A rotary 10 kV switch under oil has three insulating decks with four contacts each. Pairs of sprung blades swing onto them. This part is one such contact; radii are from the switch's axis.

- Blades: 30 mm wide, slit into fingers that bear on both faces between radii 74 and 84. A pair stands 5.2 mm apart when free and is set to run 6 mm apart on the contact.
- A tungsten-copper arcing shoe fits round the contact's inner end. Its slot is 30 mm wide and closed at radius 70.
- The deck, 8 mm thick, begins at radius 92 and reaches 172 along the contact.
- Two of the four take a flexible link, whose 30 mm wide, round-ended palm is held by an M10 bolt at radius 142.
- The ring's design current is 290 A; a fault brings 16 kA, with a 40 kA peak.
- The blades drag the contact sideways at each operation.
- Yearly need: 2,400, twelve in each switch.

Blades, shoe and link all suit a 30 × 6 mm bar, so the contact is a plain length of copper flat, sawn, drilled and tumbled. At 2,400 a year that needs no form tool.

It is 87 mm long, from radius 70 to 157. The inner end fills the shoe's slot and gives the fingers copper over their whole track from 74 to 84. The outer end runs 15 mm past the link's bolt, so it backs the whole round palm.

Two 11 mm holes take M10 bolts at radii 112 and 142. With one bolt the blades' drag could swing the contact round; the second stops that. The current passes the inner hole, where 290/((30 − 11) × 6) = 2.5 A/mm² remains modest.

ETP copper conducts best. Silver keeps the resistance under the fingers low, and it is plated after the shoe is brazed on, so that both are covered together.

The model, in CadQuery:

```python
"""Fixed contact."""

import cadquery as cq

CLEAR = {5: 5.5, 6: 6.6, 8: 9, 10: 11, 12: 13.5, 16: 17.5}  # clearance holes
CONTACT_W = 30
CONTACT_T = 6
CONTACT_R = (70, 157)
CONTACT_BOLTS = (112, 142)

result = (
    cq.Workplane("XY")
    .center(sum(CONTACT_R) / 2, 0)
    .rect(CONTACT_R[1] - CONTACT_R[0], CONTACT_W)
    .extrude(-CONTACT_T)
    .cut(
        cq.Workplane("XY")
        .pushPoints([(x, 0) for x in CONTACT_BOLTS])
        .circle(CLEAR[10] / 2)
        .extrude(-CONTACT_T)
    )
)
```
